At the rear of an engraver's base rail a collar closes the gap between the rail and the end housing. Datum: x from the rail's centre line, z from the table, depth d from the seam with the housing toward the carriage.

- Housing outline at the seam: x −25 to 28, z 6 to 58, top corners R 4 left and R 8 right. Its lip enters 1.5 deep, 1.1 under the skin.
- Rail passing through: 30 wide up to z 36, with ledges from x −17 to 19 up to z 9.
- A steel bracket inside has its inner face at d 7. Two 2.9 mm tapping screws come through it at (x, z) = (−18.7, 17) and (2, 50.5).
- A flat cable, 7.2 wide about x 11.8, loops between z 36 and 53. Its bow enters the collar by 5 mm.
- A foot closes the underside at z 6.
- The carriage comes as near as d 25.5.
- Indoor use, light knocks; 4,000 a year.

It is a thin box whose openings can all be formed along the rail, so I mould it in ABS with 2 mm walls and draw it along the rail at 1° of draft. No slide is needed.

At 24.5 mm deep it stays 1 mm clear of the carriage. The end wall fits round the rail with 0.4 mm to spare. Above the rail the opening continues as a slot 10.8 mm wide, which leaves the cable's bow 1.8 mm on each side.

The two bosses stop at d 7, where they meet the bracket. The screws therefore clamp steel between collar and housing and don't load the thin seam. Each boss has a 2.4 mm pilot and a 1.2 mm rib to the nearest wall.

The foot already makes a floor, so the underside stays open between two low sills, which stiffen the side walls' lower edges. At the seam a seat 1.8 mm deep takes the housing's lip with 0.1 mm of play.

The part in CadQuery (millimetres):

```python
"""Rear collar. The seam is at y = 0 and the collar runs toward -y, so the brief's d is -y; x and z are as in the brief."""

import math
import cadquery as cq

WALL = 2
DRAFT, LEAST_DRAFT, SHUT_OFF = 1, 0.5, 3
BEVEL = 2.5  # chamfer round the housings
LIP, LIP_INSET, LIP_PLAY = 1.5, 1.1, 0.1  # a housing's lip in its collar
REBATE = LIP + 0.3  # depth of the lip's seat
RIB = 1.2
BOSS_D, BOSS_PILOT = 5.8, 2.4  # for tapping screws 2.9
RAIL_PLAY = 0.4  # round a rail in its collar
SHEET = 2
RIBBON = 0.9
PAD_H = 2
FOOT_T = 4
DECK = PAD_H + FOOT_T
RAIL_W = 30
RAIL_TOP = DECK + 30
LEDGE_X, LEDGE_TOP = (-17, 19), DECK + 3
BASE_COLLAR = 24.5
SET_BACK = 5  # idler brackets inside their collars
HOUSING = (-25, 28, DECK, 58)  # x and z
HOUSING_R = (8, 4)  # top corners, at +x and at -x
SILL_W, SILL_H = 1, 1.2  # inside the foot of each side wall; it widens from the seam by the shut-off angle
REAR_SCREWS = [((-18.7, 17), (-24, 17)), ((2, 50.5), (2, 57))]
LOOM_X = 11.8
LOOM_R = 8
LOOM_Z = (RAIL_TOP + RIBBON / 2, RAIL_TOP + RIBBON / 2 + 2 * LOOM_R)
LOOM_WAY = (LOOM_X - 5, LOOM_X + 5)  # the flat cable's slot in x, before RAIL_PLAY is added on each side


def inset(box, by):
    return box[0] + by, box[1] - by, box[2] + by, box[3] - by


def about(at, size):
    return at[0] - size[0] / 2, at[0] + size[0] / 2, at[1] - size[1] / 2, at[1] + size[1] / 2


def block(box, start, length, draft=0):
    """A box in x and z that runs toward -y and narrows by the draft."""
    x0, x1, z0, z1 = box
    return (
        cq.Workplane("XZ", origin=((x0 + x1) / 2, start, (z0 + z1) / 2))
        .rect(x1 - x0, z1 - z0)
        .extrude(length, taper=draft)
    )


def tie(at, wall, width):
    """The strip from a screw to the wall beside it."""
    return about(((at[0] + wall[0]) / 2, (at[1] + wall[1]) / 2), (abs(at[0] - wall[0]) or width, abs(at[1] - wall[1]) or width))


def boss(at, wall, tip, root):
    """A screw boss and its tie, both drawn at the root and narrowing toward the tip."""
    length = tip - root
    spread = length * math.tan(math.radians(LEAST_DRAFT))
    x0, x1, z0, z1 = inset(tie(at, wall, RIB), -spread)
    strip = (
        cq.Workplane("ZX", origin=((x0 + x1) / 2, root, (z0 + z1) / 2))
        .rect(z1 - z0, x1 - x0)
        .extrude(length, taper=LEAST_DRAFT)
    )
    pilot = (
        cq.Workplane("XZ", origin=(at[0], tip, at[1]))
        .circle(BOSS_PILOT / 2)
        .extrude(length, taper=LEAST_DRAFT)
    )
    return (
        cq.Workplane("ZX", origin=(at[0], root, at[1]))
        .circle(BOSS_D / 2 + spread)
        .extrude(length, taper=LEAST_DRAFT)
        .union(strip)
        .cut(pilot)
    )


def bevel_at(depth):
    """The housings' chamfer, that far under the skin."""
    return BEVEL - depth * (2 - math.sqrt(2))


def base_section(depth=0, bottom=DECK):
    """Section of the base housings, that far under the skin."""
    x0, x1, _, top = inset(HOUSING, depth)
    right, left = (r - depth for r in HOUSING_R)
    return (
        cq.Workplane("XZ")
        .moveTo(x0, bottom)
        .lineTo(x1, bottom)
        .lineTo(x1, top - right)
        .tangentArcPoint((x1 - right, top), relative=False)
        .lineTo(x0 + left, top)
        .tangentArcPoint((x0, top - left), relative=False)
        .close()
    )


def base_skin(length, depth=0, bottom=DECK):
    """A base housing or collar as one solid, from the seam to y = -length."""
    return (
        base_section(depth, bottom)
        .extrude(length, taper=DRAFT)
        .faces("<Y")
        .edges("not <Z")
        .chamfer(bevel_at(depth))
    )


def base_underside(length):
    """The opening between the two sills."""
    return block((*inset(HOUSING, WALL + SILL_W)[:2], 0, DECK + 10), 0, length, SHUT_OFF)


boss_tip = SET_BACK + SHEET
cable_way = (*LOOM_WAY, RAIL_TOP - 1, LOOM_Z[1] + 1.5)

floor = BASE_COLLAR - WALL
collar = (
    base_skin(BASE_COLLAR)
    .cut(base_skin(floor, WALL, DECK + SILL_H))
    .cut(base_underside(floor))
    .cut(base_section(LIP_INSET - LIP_PLAY, 0).extrude(REBATE))
)
for box in ((-RAIL_W / 2, RAIL_W / 2, 0, RAIL_TOP), (*LEDGE_X, 0, LEDGE_TOP), cable_way):
    collar = collar.cut(block(inset(box, -RAIL_PLAY), -floor, WALL).edges("|Y").fillet(0.5))
for at, wall in REAR_SCREWS:
    collar = collar.union(boss(at, wall, -boss_tip, -floor))

result = collar
```
